A robotic mower charges through two of these, 60,000 a year in all. Each stands on a flat plastic seat in the nose. Origin: the cored hole for a 2.9 mm screw in that seat, with x forward and z up.

A sprung pin, 6 mm thick, comes in level from the front at z 7 mm and presses with 5 N. It may arrive 5 mm to either side and 3 mm high or low. It needs a metal face between x 4 and x 8. The opening it comes through is 22 mm wide and 16 mm high from the seat up; a wall stands behind at x -4.8. The contact carries 1.5 A at 32 V, and a wire is soldered to it. Rain and dew reach it all season.

An angle does the job: a foot under the screw, and an upright face for the pin. I stamp and bend it from 0.5 mm phosphor bronze, which springs back and solders well, and plate it with nickel against the weather.

The face is 16 mm wide, so a pin 5 mm off centre still has 3 mm of metal beyond its axis. It stands 14 mm high at x 6, which leaves 2 mm under the top of the opening. The worst pin presses at 10 mm: 5 x 10 = 50 N mm on 16 x 0.5² / 6 = 0.67 mm³ gives 75 MPa, far below what the bronze bears.

The bend has an inside radius of 1.5 mm, three times the thickness. It ends 4 mm ahead of the 3.2 mm hole's centre, so a 5.5 mm screw head still lies flat.

The part in CadQuery (millimetres):

```python
"""Charging contact. z = 0 is the seat, the origin the screw."""

import cadquery as cq

CONTACT_T, CONTACT_W, CONTACT_H, CONTACT_BACK, CONTACT_FACE, CONTACT_BEND = 0.5, 16, 14, 3.3, 6, 1.5
SMALL = 2.9

face, t = CONTACT_FACE, CONTACT_T

contact = (
    cq.Workplane("XZ")
    .moveTo(-CONTACT_BACK, 0)
    .lineTo(face - t - CONTACT_BEND, 0)
    .tangentArcPoint((CONTACT_BEND + t, CONTACT_BEND + t))
    .lineTo(face, CONTACT_H)
    .lineTo(face - t, CONTACT_H)
    .lineTo(face - t, t + CONTACT_BEND)
    .tangentArcPoint((-CONTACT_BEND, -CONTACT_BEND))
    .lineTo(-CONTACT_BACK, t)
    .close()
    .extrude(CONTACT_W / 2, both=True)
    .copyWorkplane(cq.Workplane("XY", origin=(0, 0, CONTACT_T)))
    .hole(SMALL + 2 * 0.15)
)

result = contact
```
